This cross beam closes each end of a small delivery vehicle's frame and carries the bumper. The same part should serve front and rear. Measure sideways from its middle.

- Frame: at the front, two 40 mm square rails butt on its inner face at ±60; at the rear, two 40 mm posts stand on it at ±150.
- Below: bumper stays, each on two M8 bolts at ±205 and ±235, with a 56 × 30 × 8 mm nut plate per pair; small tabs on 4.8 mm screws at ±268.
- Outer face, M6: covers at ±252; sensor stands at ±40 (rear), ±110 and ±190 (front).
- Top: M6 for the stands at ±75 and ±225; welded ears from 240 to 276 on both sides.

A foot on the bumper's tip presses the nearer stay down with 1.1 kN, 81 mm out from the beam's axis. It lives in road spray, and hands reach its ends. We need 60 a year.

A 40 × 40 × 2 mm S235 tube matches the rails and posts, and its 36 mm inside lets the nut plates slide in from the ends. An 8 mm hole between each pair of bolt holes takes a plug weld that holds the plate.

At the front, the foot bends the beam 140 mm outside the rail: 1.1 kN × 140 mm = 154 N m. At the section weakened by a 9 mm hole, about 2.94 cm³, that is 52 MPa. Twist adds 89 N m, or 15 MPa of shear.

The tube is sawn to 560 mm, 4 mm beyond each ear. It carries the holes of both ends, so one drilling jig does for front and rear: 9 mm for rivet nuts and bolts, 3.9 mm for the tab screws. Each hole goes through one wall only. The open ends get a 0.3 mm chamfer, for the hands.

The beam is welded in bare, and the whole frame is then powder coated against the spray. Powder hardly reaches the inside of the tube, so cavity wax must follow through the open ends.

The model, in CadQuery:

```python
"""Impact beam. x runs along it from its middle, y points to its outer face, z up."""

import cadquery as cq

LIDAR_Y = 150
COVER_SCREW_Y = 252
CLEAR = {3: 3.4, 4: 4.5, 5: 5.5, 6: 6.6, 8: 9, 10: 10.2, 12: 12.5}
RIVET_NUT_HOLE = {6: 9, 8: 11}
PILOT = 3.9
DEBURR = 0.3  # chamfer on the cut edges that a hand meets, of pieces that are too large to tumble
TUBE = 40
TUBE_WALL = 2
BEAM_L = 560
CORNER_TAB_Y = 268
STAY_Y = 220
STAY_BOLT = 15
PLUG_WELD = 8
STAND_SCREW = 40
STAND_FOOT_SCREW = 75
SIDEWAYS = "XZ"  # sketch in x and z; its normal points to -y, the inner face
ENDWAYS = "YZ"  # sketch in y and z; extrudes along the beam


def pegs(d, spots, start, end, plane="XY"):
    """Cylinders at spots of a plane, from start to end along its normal."""
    return cq.Workplane(plane).workplane(offset=start).pushPoints(spots).circle(d / 2).extrude(end - start)


def both(y, z):
    return [(y, z), (-y, z)]


def bar(length, size, radius):
    return cq.Workplane(ENDWAYS).rect(size, size).extrude(length / 2, both=True).edges("|X").fillet(radius)


def tube(length, size=TUBE):
    return bar(length, size, 2 * TUBE_WALL).cut(bar(length, size - 2 * TUBE_WALL, TUBE_WALL))


STAY_BOLTS = [y + way * STAY_BOLT for y in (STAY_Y, -STAY_Y) for way in (1, -1)]
STAND_SCREWS = [y + way * STAND_SCREW for y in (LIDAR_Y, 0, -LIDAR_Y) for way in (1, -1)]
STAND_FOOT_SCREWS = sorted({y + way * STAND_FOOT_SCREW for y in (LIDAR_Y, 0, -LIDAR_Y) for way in (1, -1)})

result = (
    tube(BEAM_L)
    .faces("<X or >X")
    .edges()
    .chamfer(DEBURR)
    .cut(pegs(CLEAR[8], [(y, 0) for y in STAY_BOLTS], -TUBE, 0))
    .cut(pegs(PLUG_WELD, both(STAY_Y, 0), -TUBE, 0))
    .cut(pegs(PILOT, both(CORNER_TAB_Y, 0), -TUBE, 0))
    .cut(pegs(RIVET_NUT_HOLE[6], [(y, 0) for y in STAND_FOOT_SCREWS], 0, TUBE))
    .cut(pegs(RIVET_NUT_HOLE[6], [(y, 0) for y in STAND_SCREWS] + both(COVER_SCREW_Y, 0), -TUBE, 0, SIDEWAYS))
)
```
